A sheet apron hangs in front of a router's table, and six of these hold it off the steel bar behind.

- Clamped between the bar's front face and the apron's inner face, which are 50 apart and parallel.
- An M6 screw runs through it into the bar, tightened to about 6 kN.
- The apron is 2 mm sheet and must not dish under the screw.
- All six must be equal, or the apron's long face will show waves.
- Fitted by hand, with the apron held in front; dry indoor air with wood dust.
- 720 a year.

Equal length is the point, and at 720 a year a bar lathe gives it cheaply: face, drill, chamfer and part off. I use free-cutting 11SMnPb30, as the load asks for nothing better, with zinc against rust.

It is 50 mm long and 16 mm in diameter. The bore is 6.6 mm, the normal clearance for M6, so it slides on while the fitter holds the apron. At the chamfered ends that leaves a ring of about 142 mm², and 6 kN puts 42 MPa on it: it barely shortens, and the sheet gets a broad seat.

Both outer edges have a 0.5 mm chamfer. A burr there would hold the end off its seat and mark the sheet.

CAD program (build123d, mm):

```python
"""Apron spacer."""

from build123d import *

LOW = (Align.CENTER, Align.CENTER, Align.MIN)
CUT = Mode.SUBTRACT
ORIGIN = [(0, 0)]


def spots(seats, points, z=0):
    """The points of a pattern on one seat, or on each of several."""
    return [seat * Pos(*p, z) for seat in (seats if isinstance(seats, list) else [seats]) for p in points]


def rod(d, z0, z1, points=ORIGIN, mode=Mode.ADD, on=Location()):
    with Locations(*spots(on, points, min(z0, z1))):
        Cylinder(d / 2, abs(z1 - z0), align=LOW, mode=mode)


def bore(d, z0, z1, points=ORIGIN, on=Location()):
    rod(d, z0, z1, points, CUT, on)


CLEARANCE = {3: 3.4, 4: 4.5, 5: 5.5, 6: 6.6, 8: 9, 10: 11, 12: 13.5}
SHEET = 2  # all covers
DECK_FRONT = -8
APRON_Y = -60
APRON_GAP = DECK_FRONT - APRON_Y - SHEET

with BuildPart() as spacer:
    rod(16, 0, APRON_GAP)
    chamfer(spacer.edges().filter_by(GeomType.CIRCLE), 0.5)
    bore(CLEARANCE[6], 0, APRON_GAP)

result = spacer.part
```
